We need the cover for the base of a benchtop robot that tests touch screens, 50 a year. Measure from the middle of the base, on top of its bottom plate: x across, y to the rear. The cover rests on two upright end frames, 12 mm thick and centred at y ±286, each 516 mm wide and 106 mm high with 18.5 mm top corners. It ends flush with their outer faces. A block stands on the cover over each frame, and two M4 screws at x ±22 go down through block and cover into the frame. The table's bumpers push on that block with up to 1500 N along y. Guide blocks stand up through the roof in a strip 106 mm wide and run to y ±262. On each side a solid pad, from y 148 to 250 and up to 83 mm high, carries the robot's bridge. From x ±260.5 outward the pad is 110 mm wide and reaches 88 mm up. Once the table, its carriage and the two blocks are off, the cover must lift off while the bridge stands. An M4 earth stud goes through the right wall at y 268, 22 mm up. Besides the two blocks, the cover carries only a leaning hand.

A long cover with one constant section is a job for sheet: steel DC01, 2 mm thick, laser-cut, with both shoulders rolled to 20 mm outside. At 50 a year that needs no tool of its own. It comes out 521 mm wide, 108 mm high and 584 mm long. Inside it is 517 ±0.5 mm wide, which bent sheet can hold; at 516 mm, just like the end frames, it would have no play for paint or bending. Outside it can reach 521.5 mm, while the wide parts of the pads stand 521 mm apart, so the notches clear these too.

The roof slot is 112 x 552 mm, which leaves the guide blocks 3 mm on each side. It also leaves a 16 mm strip of roof at each end, where the four 4.5 mm screw holes sit over the end frames. The strip lies clamped between block and frame. Should the block slip and all 1500 N come on its two holes, each bears 750 N / (4 x 2 mm) = 94 MPa; DC01 yields at 140 MPa or more.

The side notches are 112 mm wide and 89 mm high, 1 mm clear of the pads' wide parts. At 104 x 84 mm they would clear only the narrow parts, and each side of the cover could catch on a wide part by 0.25 mm. They are open at the bottom, so the shell lifts straight up past the pads and the bridge stays bolted. At 89 mm their tops reach 1 mm into the shoulders' bends, where the sheet would distort in rolling, so small tabs hold the notches' blanks in place until the shoulders are rolled. One more 4.5 mm hole takes the earth stud. DC01 rusts bare, so the cover is painted; round this hole the paint is masked off, or the stud would not surely earth the cover.

The part in CadQuery (millimetres):

```python
"""Base shell. A cover only: it is notched round the pads that carry the bridge, and lifts off with the bridge standing."""

import cadquery as cq

CLEARANCE = {2: 2.4, 2.5: 2.9, 3: 3.4, 4: 4.5, 5: 5.5, 6: 6.6, 8: 9}
BASE_W, BASE_L, BASE_H, BASE_R, SHELL = 521, 584, 108, 20, 2  # BASE_W: the end frames' 516, 1 of play and two walls
BASE_Y, FOOT_H, FLOOR = 20, 17, 3
BASE_Z = FOOT_H + FLOOR
INSIDE = BASE_W / 2 - SHELL
SHELL_SLOT = (112, 552)
BULKHEAD = 12
BULKHEAD_Y = (BASE_L - BULKHEAD) / 2
SHELL_EARTH_AT = (INSIDE, 268, 22)
Y_END_SCREW_X = 22
COLUMN_W = 110
COLUMN_Y = 164
COLUMN_Z = 24
PAD_Y = (0, COLUMN_W)  # the pads' wide parts, which the shell's sides can reach
PAD_TOP = 84
NOTCH_PLAY = 1

inside = (
    cq.Workplane("XY")
    .box(2 * INSIDE, BASE_L, BASE_H - SHELL, centered=(True, True, False))
    .edges("|Y and >Z")
    .fillet(BASE_R - SHELL)
)
slot = (
    cq.Workplane("XY", origin=(0, 0, BASE_H - SHELL))
    .rect(*SHELL_SLOT)
    .extrude(SHELL)
    .edges("|Z")
    .fillet(4)
)
end_screws = (
    cq.Workplane("XY", origin=(0, 0, BASE_H - SHELL))
    .rarray(2 * Y_END_SCREW_X, 2 * BULKHEAD_Y, 2, 2)
    .circle(CLEARANCE[4] / 2)
    .extrude(SHELL)
)

y = COLUMN_Y - BASE_Y
notch_top = COLUMN_Z - BASE_Z + PAD_TOP + NOTCH_PLAY
notches = (
    cq.Workplane("XY")
    .box(BASE_W + 2, PAD_Y[1] - PAD_Y[0] + 2 * NOTCH_PLAY, 2 * notch_top)
    .edges("|X")
    .fillet(2)
    .translate((0, y + (PAD_Y[0] + PAD_Y[1]) / 2, 0))
)
earth = cq.Workplane("YZ", origin=SHELL_EARTH_AT).circle(CLEARANCE[4] / 2).extrude(SHELL)

shell = (
    cq.Workplane("XY")
    .box(BASE_W, BASE_L, BASE_H, centered=(True, True, False))
    .edges("|Y and >Z")
    .fillet(BASE_R)
    .cut(inside)
    .cut(slot)
    .cut(end_screws)
    .cut(notches)
    .cut(earth)
)

result = shell
```
